A needle holder screws into a nylon carburettor body and clamps a fuel fitting there. Nylon threads would creep, so please design a threaded part that is moulded into the body.

From the clamping face downwards: the holder's M4 thread reaches 6.7 mm deep, and fuel leaves through its end. A soft washer, 7 mm outside and 4.1 mm inside, seals on the face. The nylon boss round the part is 9 mm across and ends 0.8 mm below the face. Beneath the part, a fuel passage continues from 7.7 mm down.

The holder is tightened with a 7 mm spanner and taken out for cleaning. The part must neither turn nor pull out. It sits in methanol fuel. We build 20,000 carburettors a year, with one in each.

Brass C360 suits the fuel and the lathe: the insert is turned, knurled and tapped from bar in one go, and its face is cut true for the washer.

It is 7.7 mm long and tapped M4 right through, so the holder's 6.7 mm of thread is fully engaged and fuel runs out below. The 6 mm barrel leaves 0.75 mm of wall round the thread under its knurl (0.65 mm at its groove) and 1.5 mm of nylon outside.

A 7 mm flange, 0.8 mm thick, lies on top of the boss and matches the washer. The holder thus clamps the fitting against brass, and the clamp force returns through the brass thread without squeezing the nylon.

Under the flange a groove 2 mm long and 5.3 mm across fills with nylon and stops the insert pulling out. A smooth barrel would turn in the nylon under the spanner, so the 4.9 mm of barrel below the groove has a straight knurl: 36 ridges at about 0.5 mm pitch, 6 mm across their crests and 0.25 mm deep.

The model, in FreeCAD:

```python
"""Holder insert. z points up, out of the body; the clamping face is at z = 12.2 and the foot at z = 4.5."""

import FreeCAD as App
import Part
from FreeCAD import Vector

HOLDER_BOSS = 12.2
INSERT_D, INSERT_FOOT, INSERT_FLANGE = 6, 4.5, (7, HOLDER_BOSS - 0.8)  # the fuel fitting is clamped between brass faces

INSERT_GROOVE = (INSERT_D - 0.7, INSERT_FLANGE[1] - 2, INSERT_FLANGE[1])  # key for the plastic
KNURL_RIDGES, KNURL_DEPTH = 36, 0.25  # straight knurl of about 0.5 mm pitch, against turning
bore = 4

root, start, end = INSERT_GROOVE
neck = Part.makeCylinder(root / 2, end - start, Vector(0, 0, start))

r = INSERT_D / 2
square = Part.makePolygon([
    Vector(r - KNURL_DEPTH, 0, INSERT_FOOT),  # the inner corner of each square cuts a 90 degree groove
    Vector(r, -KNURL_DEPTH, INSERT_FOOT),
    Vector(r + KNURL_DEPTH, 0, INSERT_FOOT),
    Vector(r, KNURL_DEPTH, INSERT_FOOT),
    Vector(r - KNURL_DEPTH, 0, INSERT_FOOT),
])
cutter = Part.Face(square).extrude(Vector(0, 0, start - INSERT_FOOT))
knurl = [
    cutter.rotated(Vector(0, 0, 0), Vector(0, 0, 1), i * 360 / KNURL_RIDGES)
    for i in range(KNURL_RIDGES)
]

body = Part.makeCylinder(r, start - INSERT_FOOT, Vector(0, 0, INSERT_FOOT)).cut(knurl)
flange = Part.makeCylinder(INSERT_FLANGE[0] / 2, HOLDER_BOSS - INSERT_FLANGE[1], Vector(0, 0, INSERT_FLANGE[1]))
hole = Part.makeCylinder(bore / 2, HOLDER_BOSS - INSERT_FOOT, Vector(0, 0, INSERT_FOOT))

result = body.multiFuse([neck, flange]).cut(hole).removeSplitter()
Part.show(result)
```
